Under a plasma chamber's lamp house, a round cover encloses mains terminals. Cooling water enters through a sleeve in the middle. This piece is the bottom of the enclosure. Coordinates are from the axis.

- Outer shell: aluminium, 166.2 mm inside, wall 1.5 mm, welded to this piece.
- Water sleeve: aluminium tube, 86 mm inside and 90 outside, stands on this piece and is welded to it. It must stay open below, for two hoses and any leak.
- The lamps' cables come in at (−35, −48) through a rubber grommet for a 16 mm hole and 1.5 mm of grip.
- Water that gets into the mains space must run out, and no finger may reach in.
- The piece hangs level, 72 mm below the terminals' mounting face.
- Cleanroom cabinet, 230 V inside.
- 24 a year.

Nothing here needs a bend or a thread, so the floor is a flat ring, laser cut from 1.5 mm 5052-H32. The alloy welds well to shell and sleeve, and the thickness matches the grommet's grip.

The outside is 169.2 mm, flush with the shell, which gives the weld a clean corner. The middle opening is 86 mm, the same as the sleeve's bore. No ledge is left inside to hold leaking water, and the sleeve's 2 mm wall stands fully on the sheet.

The 16 mm cable hole lies 59.4 mm from the axis. Its edge is 6.4 mm from the sleeve, so the grommet's lip has room.

Four drain holes, 4 mm across, stand on R72 near the shell. They let water out of the mains space and are far too small for a finger.

The model, in CadQuery:

```python
"""Terminal cover floor."""

import cadquery as cq

SHEET = 1.5
HOUSE_BORE = 78
HOUSE_SIDE = HOUSE_BORE + 5
TERMINAL_COVER_R = HOUSE_SIDE + 0.1
TERMINAL_ENTRY = (-35, -48)
WATER_SLEEVE = (86, 90)
DRAIN_D = 4
DRAIN_R = 72
MATCH_GROMMET_D = 16


def make_terminal_cover_floor():
    return (
        cq.Workplane("XY")
        .circle(TERMINAL_COVER_R + SHEET)
        .circle(WATER_SLEEVE[0] / 2)
        .pushPoints([TERMINAL_ENTRY])
        .circle(MATCH_GROMMET_D / 2)
        .polarArray(DRAIN_R, 0, 360, 4)
        .circle(DRAIN_D / 2)
        .extrude(SHEET)
    )


result = make_terminal_cover_floor()
```
